Front housing of a hand tool's drive. It holds two shafts in grease and ends in the collar by which the tool is clamped. 2,000 a year. Origin: collar shoulder on the spindle axis; x forward, z up, mm.

- Collar 43 x 31, ahead of x 0.
- Spindle 20 thick; bearing 6003 (35 x 10) from x 17, held by a DIN 472 circlip.
- Countershaft bearing 626 (19 x 6), x -40 to -34, at y 16.68, z -19.94; 0.6 kN radial at peak.
- Gears: 43.4 across on the spindle, x -55.5 to -42.5; 30.7 on the countershaft, x -67 to -57.
- Bearing plate with its front at x -68: M4 screws at y, z (±28, -3) and (±15, -43); 3 mm dowels at (-29.5, -20) and (0, -47).
- Rear joint with the fan band: through x -81.5, top leaning 10° forward, 75 wide, z -59 to 28.5; 3.9 mm screws at (±25.5, 17.5) and (±14, -56.5). Round each screw a hollow peg of the band, 6.9 across and 2 long, enters the case and locates it.
- Output torque 20 N m at peak.

The outside has to flow from a 75 mm oval into a round collar, with bosses inside, and 2,000 a year pay for a die. So it is die-cast in A380, with walls of 2.5 mm and 1° of draft.

A casting is not true enough for bearings. Collar and 6003 seat are cast with stock and turned. The case then stands on its finished collar while the countershaft's pocket, the plate's seats, threads and dowel holes are milled, so both shafts follow the collar.

The countershaft's boss is 24 mm across, which leaves 2.5 mm round the 19 mm pocket. Ribs 8 mm wide tie the four M4 threads to the wall. The front wall opens to 22 mm, 1 mm clear of the spindle all round. Open flutes in the outside lead a driver to the four long screws. Inside the collar, 3 mm of wall remains at the circlip's groove.

CAD program (CadQuery, mm):

```python
"""Gear case."""

import math
import cadquery as cq

SEAM_LEAN = 10
BAND_FRONT = -81.5
CASE_WALL = 2.5
DRAFT = 1
CORE_DRAFT = 1.5
CAST_STOCK = 0.5


def seam(x, z):
    """x of the leaning seam through (x, 0) at the height z."""
    return x + z * math.tan(math.radians(SEAM_LEAN))


def seam_row(x, keel, lower, upper, ridge, half, crown):
    return (seam(x, keel), keel, seam(x, lower), lower, half, seam(x, upper), upper, half, seam(x, ridge), ridge, crown)


CASE_ROWS = (
    seam_row(BAND_FRONT, -59, -41, 8, 28.5, 35, 2.5),
    (-60, -54, -60, -35.5, 34.5, -60, 6.5, 34, -60, 27, 2.5),
    (-39, -47.5, -39, -32, 31, -39, 5.5, 31.5, -39, 25, 2.3),
    (-19, -40, -19, -27, 25.5, -19, 4.5, 27.5, -19, 23.5, 2),
    (0, -31.5, 0, -20, 19.5, 0, 3.5, 22.5, 0, 22.5, 1.5),
)
CASE_SCREWS = ((-63, 25.5, 17.5), (-63, -25.5, 17.5), (-74, 14, -56.5), (-74, -14, -56.5))  # under the heads
CASE_BOSS_D, LUG_R, SCOOP_D = 11, 3.5, 8.6
PEG_D = 7
PEG_L = 2
MOTOR_Z = -15
PLATE_X = (-76, -68)
PLATE_SCREWS, PLATE_DOWELS = ((28, -3), (-28, -3), (15, -43), (-15, -43)), ((-29.5, -20), (0, -47))
PLATE_DOWEL_D, PLATE_DOWEL_L, DOWEL_PRESS = 3, 12, 0.02
MODULE_1 = 0.6
PINION_1 = 8
WHEEL_1 = 50
MODULE_2 = 0.8
PINION_2 = 12
WHEEL_2 = 53
COUNTER_END_X = -40
COUNTER_BOSS_D = 24
COUNTER_BEARING = "626"
CENTRES_1, CENTRES_2 = MODULE_1 * (PINION_1 + WHEEL_1) / 2, MODULE_2 * (PINION_2 + WHEEL_2) / 2
COUNTER_Z = (CENTRES_2**2 - CENTRES_1**2 + MOTOR_Z**2) / (2 * MOTOR_Z)
COUNTER_Y = math.sqrt(CENTRES_2**2 - COUNTER_Z**2)
COLLAR_D, COLLAR_L, COLLAR_BEARING_X, COLLAR_GROOVE_X = 43, 31, 17, (5, 7)  # European drill collar
CIRCLIP_GROOVE_D, CIRCLIP_GROOVE_W = 37, 1.6  # DIN 472
BEARINGS = {"607": (7, 19, 6, 10.8), "608": (8, 22, 7, 12.5), "626": (6, 19, 6, 9.5), "696": (6, 15, 5, 8.9), "698": (8, 19, 6, 11.5),
            "6003": (17, 35, 10, 22.8), "6804": (20, 32, 7, 23.8)}
RING_SLIDE = 0.008
SPINDLE_D = 20
COARSE = {3: (0.5, 2.5), 4: (0.7, 3.3), 5: (0.8, 4.2), 6: (1, 5), 8: (1.25, 6.8), 12: (1.75, 10.2)}  # ISO 261: pitch, tap drill
DRILL_POINT, TAP_ROOM = 140, 2  # degrees; pitches of core hole under a blind thread
X, Y = cq.Vector(1, 0, 0), cq.Vector(0, 1, 0)


def sin(angle):
    return math.sin(math.radians(angle))


def cos(angle):
    return math.cos(math.radians(angle))


def tan(angle):
    return math.tan(math.radians(angle))


def across(x):
    """Sketch plane at x, with y and z as its axes."""
    return cq.Plane.named("YZ", (x, 0, 0))


def outline(plane, corners):
    """A wire from corners (u, v) or (u, v, radius)."""
    spots = [plane.toWorldCoords((c[0], c[1])) for c in corners]
    ends = []
    for k, (corner, spot) in enumerate(zip(corners, spots)):
        if len(corner) < 3:
            ends.append((spot, None, spot))
            continue
        back, ahead = (spots[k - 1] - spot).normalized(), (spots[(k + 1) % len(spots)] - spot).normalized()
        half = back.getAngle(ahead) / 2
        leg, rise = corner[2] / math.tan(half), corner[2] / math.sin(half) - corner[2]
        ends.append((spot + back * leg, spot + (back + ahead).normalized() * rise, spot + ahead * leg))
    edges = []
    for k, (start, middle, end) in enumerate(ends):
        edges.append(cq.Edge.makeLine(ends[k - 1][2], start))
        if middle is not None:
            edges.append(cq.Edge.makeThreePointArc(start, middle, end))
    return cq.Wire.assembleEdges(edges)


def turn(profile):
    """Revolves corners (x, diameter) or (x, diameter, radius) about the x axis."""
    wire = outline(cq.Plane.named("XZ"), [(c[0], c[1] / 2, *c[2:]) for c in profile])
    return cq.Workplane("XZ").newObject([wire]).toPending().revolve(360, (0, 0, 0), (1, 0, 0))


def land(start, end, d, rear=0, front=0):
    """Corners of a round from start to end, with a chamfer of that size at its rear and front."""
    return [(start, d - 2 * rear)] * bool(rear) + [(start + abs(rear), d), (end - abs(front), d)] + [(end, d - 2 * front)] * bool(front)


def bored(start, end, d, rear=0, front=0):
    """Corners of a bore, with a lead-in of that size at its rear and front."""
    return land(start, end, d, -rear, -front)


def cones(places, way, d, end_d, length):
    """Round bodies from each place along way, d wide at the place and end_d wide at the end."""
    if d == end_d:
        body = cq.Solid.makeCylinder(d / 2, length)
    else:
        body = cq.Solid.makeCone(d / 2, end_d / 2, length)
    return cq.Workplane().newObject([body.moved(cq.Location(cq.Plane(at, (0, 1, 0), way))) for at in places])


def bosses(places, way, d, length, draft=0):
    """Round bosses from each place along way; they widen by draft degrees a side."""
    return cones(places, way, d, d + 2 * length * tan(draft), length)


def drilled(places, way, d, depth):
    """Blind holes that end in the drill's point."""
    ends = [cq.Vector(*at) + way * depth for at in places]
    return bosses(places, way, d, depth).add(cones(ends, way, d, 0, d / 2 / tan(DRILL_POINT / 2)))


def lead_in(places, way, d, size=0.5):
    return bosses(places, way, d + 2 * size, size, -45)


def new_edges(body, *parts):
    """Edges of body that lie on no edge of the parts it was made from."""
    old = cq.Compound.makeCompound([edge for part in parts for edge in part.edges().vals()])

    def is_new(edge):
        spots = [cq.Vertex.makeVertex(*edge.positionAt(t).toTuple()) for t in (0.3, 0.6)]
        return any(old.distance(spot) > 1e-3 for spot in spots)

    return [edge for edge in body.edges().vals() if is_new(edge)]


def even(rows, count):
    """Rows at even steps, on curves that pass through the given ones and never overshoot them."""
    steps = [max(math.dist(a[:2], b[:2]), math.dist(a[8:10], b[8:10])) for a, b in zip(rows, rows[1:])]
    rates = [[(v - u) / h for u, v in zip(a, b)] for a, b, h in zip(rows, rows[1:], steps)]
    slopes = [rates[0], *([2 * p * q / (p + q) if p * q > 0 else 0 for p, q in zip(a, b)] for a, b in zip(rates, rates[1:])), rates[-1]]
    out = []
    for i in range(count):
        s, k = i * sum(steps) / (count - 1), 0
        while k < len(steps) - 1 and s > steps[k]:
            s, k = s - steps[k], k + 1
        t, h = s / steps[k], steps[k]
        out.append([(1 + 2 * t) * (1 - t) ** 2 * a + t * (1 - t) ** 2 * h * p + t * t * (3 - 2 * t) * b + t * t * (t - 1) * h * q
                    for a, b, p, q in zip(rows[k], rows[k + 1], slopes[k], slopes[k + 1])])
    return out


def ribs_of(rows, wall, count):
    """Keel, creases, ridge and crown of each section, moved in by wall."""
    rows, out = even(rows, count), []
    for k, r in enumerate(rows):
        keel, lower = cq.Vector(r[0], 0, r[1]), cq.Vector(r[2], r[4], r[3])
        upper, ridge = cq.Vector(r[5], r[7], r[6]), cq.Vector(r[8], 0, r[9])
        up = (ridge - keel).normalized()
        inward = [up, up * -1]
        if 0 < k < count - 1:
            sense = math.copysign(1, rows[1][0] - rows[0][0])
            runs = [cq.Vector(rows[k + 1][i] - rows[k - 1][i], 0, rows[k + 1][i + 1] - rows[k - 1][i + 1]).normalized() for i in (0, 8)]
            inward = [runs[0].cross(Y) * sense, runs[1].cross(Y) * -sense]
        out.append((keel + inward[0] * wall, lower + (inward[0] * 0.45 - Y * 0.9) * wall,
                    upper + (inward[1] * 0.45 - Y * 0.9) * wall, ridge + inward[1] * wall, r[10]))
    return out


def flank(keel, lower, upper, ridge, crown, side):
    """One side of a section: two round shoulders, drafted from the middle plane, and the crowned face between them."""
    def shoulder(edge, crease):
        run = crease - edge
        return edge + cq.Vector(0.04 * run.x, 0.75 * run.y, 0.04 * run.z)

    curves = ((keel, shoulder(keel, lower), lower), (lower, (lower + upper) * 0.5 + Y * (2 * crown), upper), (upper, shoulder(ridge, upper), ridge))
    return [cq.Edge.makeBezier([cq.Vector(p.x, side * p.y, p.z) for p in curve]) for curve in curves]


def shifted(rib, by):
    return (*[p + by for p in rib[:4]], rib[4])


def sleeve_body(rows, wall=0, rear=0):
    """A body that is closed all round; rear moves its rear end along x."""
    ribs = ribs_of(rows, wall, 2 * len(rows) - 2)
    ribs[0] = shifted(ribs[0], X * rear)
    return cq.Workplane(obj=cq.Solid.makeLoft([cq.Wire.assembleEdges(flank(*rib, 1) + flank(*rib, -1)) for rib in ribs]))


def on_seam(x, shift=0):
    """Where the case screws cross a leaning seam, moved along x by shift."""
    return [(seam(x, z) + shift, y, z) for _, y, z in CASE_SCREWS]


def lug_face(x, grow=0):
    """Section of the lug round the upper case screw on the +y side."""
    _, y, z = CASE_SCREWS[0]
    side, top = y + CASE_BOSS_D / 2 + grow, z + CASE_BOSS_D / 2 + grow
    return outline(across(x), [(6, 0), (side + 1, 0), (side, top, LUG_R), (6, top + 0.5)])


def between_seams(rear, front):
    """The slab between two leaning planes."""
    corners = [(seam(x, z), z) for x, z in ((rear, -70), (front, -70), (front, 40), (rear, 40))]
    return cq.Workplane("XZ").polyline(corners).close().extrude(50, both=True)


def case_lugs():
    """The four lugs round the case screws; they are thickest at the seam of band and gear case."""
    (top, _, _), _, *lower = on_seam(BAND_FRONT, -2)
    lug = cq.Solid.makeLoft([lug_face(top - 2, 0.4), lug_face(CASE_SCREWS[0][0])], True)
    return (
        cq.Workplane(obj=lug)
        .mirror("XZ", union=True)
        .union(bosses(lower, X, CASE_BOSS_D, CASE_SCREWS[2][0] - lower[0][0], -DRAFT))
        .intersect(between_seams(BAND_FRONT, 0))
    )


def driver_scoops(x, grow=0):
    """The flutes that lead a driver to the four case screws, from x forward."""
    (_, y, z), r = CASE_SCREWS[0], SCOOP_D / 2 + grow

    def section(at, r):
        return outline(across(at), [(y - r, z - r, r), (45, z - r), (45, 35), (y - r, 35)])

    lower = [(seat + x - CASE_SCREWS[0][0], v, w) for seat, v, w in CASE_SCREWS[2:]]
    return (
        cq.Workplane(obj=cq.Solid.makeLoft([section(x, r), section(0, r - x * tan(DRAFT))]))
        .mirror("XZ", union=True)
        .union(bosses(lower, X, 2 * r, -x, DRAFT))
    )


COLLAR_SEAT_D, CIRCLIP_X = BEARINGS["6003"][1], COLLAR_BEARING_X + BEARINGS["6003"][2]
COLLAR_OUTSIDE = ([(0, COLLAR_D + 3)] + land(0, COLLAR_GROOVE_X[0], COLLAR_D, front=0.5) + land(*COLLAR_GROOVE_X, COLLAR_D - 1.5)
                  + land(COLLAR_GROOVE_X[1], COLLAR_L, COLLAR_D, 0.5, 0.8))
COLLAR_INSIDE = ([(COLLAR_BEARING_X, COLLAR_SEAT_D - 3.5)] + bored(COLLAR_BEARING_X, CIRCLIP_X, COLLAR_SEAT_D) + bored(CIRCLIP_X, CIRCLIP_X + CIRCLIP_GROOVE_W, CIRCLIP_GROOVE_D)
                 + bored(CIRCLIP_X + CIRCLIP_GROOVE_W, COLLAR_L, COLLAR_SEAT_D, front=0.5))
COUNTER_POCKET = ([(COUNTER_END_X, COUNTER_Y, COUNTER_Z)], X, BEARINGS[COUNTER_BEARING][1] + RING_SLIDE, BEARINGS[COUNTER_BEARING][2])
THROAT_X, THROAT_D = -1, SPINDLE_D + 2  # the two cores meet in the front wall
CASE_THREADS = ([(PLATE_X[1], y, z) for y, z in PLATE_SCREWS], X, 4, 10)
CASE_DOWEL_HOLES = ([(PLATE_X[1] + 0.5, y, z) for y, z in PLATE_DOWELS], X, PLATE_DOWEL_D - DOWEL_PRESS, PLATE_DOWEL_L / 2)


def case_front():
    """What lies ahead of the inside of the gear case's front wall."""
    corners = [(-3.5, 40), (-3.5, -21), (-12, -45), (1, -45), (1, 40)]
    return cq.Workplane("XZ").polyline(corners).close().extrude(40, both=True)


def tied(x, y, z, width):
    """A rib from a spot out to the wall."""
    way = cq.Vector(0, y, z - MOTOR_Z).normalized()
    grow = -2 * x * tan(DRAFT)
    return (
        cq.Workplane(cq.Plane(cq.Vector(x, y, z) + way * 15, way, (1, 0, 0)))
        .slot2D(30 + width, width)
        .workplane(offset=-x)
        .slot2D(30 + width + grow, width + grow)
        .loft()
    )


def gear_case_room():
    """The hollow of the casting, with its bosses and ribs, up to the throat."""
    hollow, front = sleeve_body(CASE_ROWS, CASE_WALL, -1), case_front()
    counter_core = (
        bosses([(COUNTER_END_X - 1, COUNTER_Y, COUNTER_Z)], X, BEARINGS[COUNTER_BEARING][1] - 2, -COUNTER_END_X, -CORE_DRAFT)
        .intersect(hollow)
        .cut(front)
    )

    # the countershaft's boss
    place = cq.Plane(COUNTER_POCKET[0][0], (0, -COUNTER_Y, -COUNTER_Z), (1, 0, 0))
    cone = cq.Solid.makeCone(COUNTER_BOSS_D / 2, COUNTER_BOSS_D / 2 + 45 * tan(CORE_DRAFT), 45)
    boss = cq.Workplane(obj=cone.moved(cq.Location(place)))
    room = hollow.cut(boss)
    room = room.newObject(new_edges(room, hollow, boss)).fillet(1)

    before, room = room, room.cut(front)
    room = room.newObject(new_edges(room, before, front)).fillet(0.8)

    ribs = driver_scoops(BAND_FRONT - 5, CASE_WALL - 0.4)
    for y, z in PLATE_SCREWS:
        ribs.add(tied(PLATE_X[1] + 1, y, z, 8))
    for y, z in PLATE_DOWELS:
        ribs.add(tied(PLATE_X[1] + 0.5, y, z, 6.5))
    before, room = room, room.cut(ribs)
    edges = sorted(new_edges(room, before, ribs), key=lambda e: e.positionAt(0.5).dot(cq.Vector(1, 2, 3)))
    room = room.newObject(edges).fillet(0.8)

    return (
        room.cut(bosses([(PLATE_X[1] - CAST_STOCK, y, z) for y, z in PLATE_SCREWS], X, 7.6, 2, 3))
        .union(counter_core)
        .union(bosses([(THROAT_X, 0, 0)], X * -1, THROAT_D, 2 * CASE_WALL, CORE_DRAFT))
    )


def gear_case_casting():
    """The gear case as it leaves the die."""
    end, shoulder, outside, seat = COLLAR_L + CAST_STOCK, COLLAR_BEARING_X + CAST_STOCK, COLLAR_D + 0.6, COLLAR_SEAT_D - 0.6
    back = X * -1
    chin = cq.Workplane("XZ").polyline([(0.2, -22), (-5, -36), (1, -36)]).close().extrude(30, both=True)
    return (
        sleeve_body(CASE_ROWS)
        .cut(chin)
        .union(case_lugs())
        .cut(driver_scoops(CASE_SCREWS[0][0]))
        .union(bosses([(end, 0, 0)], back, outside, end + 3, DRAFT))
        .cut(bosses([(end, 0, 0)], back, seat, end - shoulder, -2))
        .cut(turn([(shoulder, 0), (shoulder, COLLAR_SEAT_D - 3), (THROAT_X, COLLAR_SEAT_D - 4, 1.5), (THROAT_X, 0)]))
        .cut(gear_case_room())
        .cut(bosses(CASE_SCREWS, back, 4.3, 25, CORE_DRAFT))
        .cut(bosses(on_seam(BAND_FRONT, PEG_L + 0.3), back, PEG_D + 0.1, PEG_L + 2, 3))
        # clears the peg's root
        .cut(bosses(on_seam(BAND_FRONT, 0.6), cq.Vector(-cos(SEAM_LEAN), 0, sin(SEAM_LEAN)), PEG_D - 0.2, 1, 45))
    )


collar = turn([(0, 50), *COLLAR_OUTSIDE, *COLLAR_INSIDE[::-1], (COLLAR_BEARING_X, 0), (COLLAR_L + 1, 0), (COLLAR_L + 1, 50)])
screws, way, thread, thread_depth = CASE_THREADS
pitch, core = COARSE[thread]
places, way, d, depth = CASE_DOWEL_HOLES

case = (
    gear_case_casting()
    .cut(collar)
    .cut(bosses(screws, X * -1, 9, 1))
    .cut(drilled(screws, way, core, thread_depth + TAP_ROOM * pitch))
    .cut(bosses(*CASE_THREADS))
    .cut(drilled(places, way, round(d - 0.1, 1), depth + 1))
    .cut(bosses(*CASE_DOWEL_HOLES))
    .cut(bosses(*COUNTER_POCKET))
    .cut(lead_in(*COUNTER_POCKET[:3]))
)

result = case
```
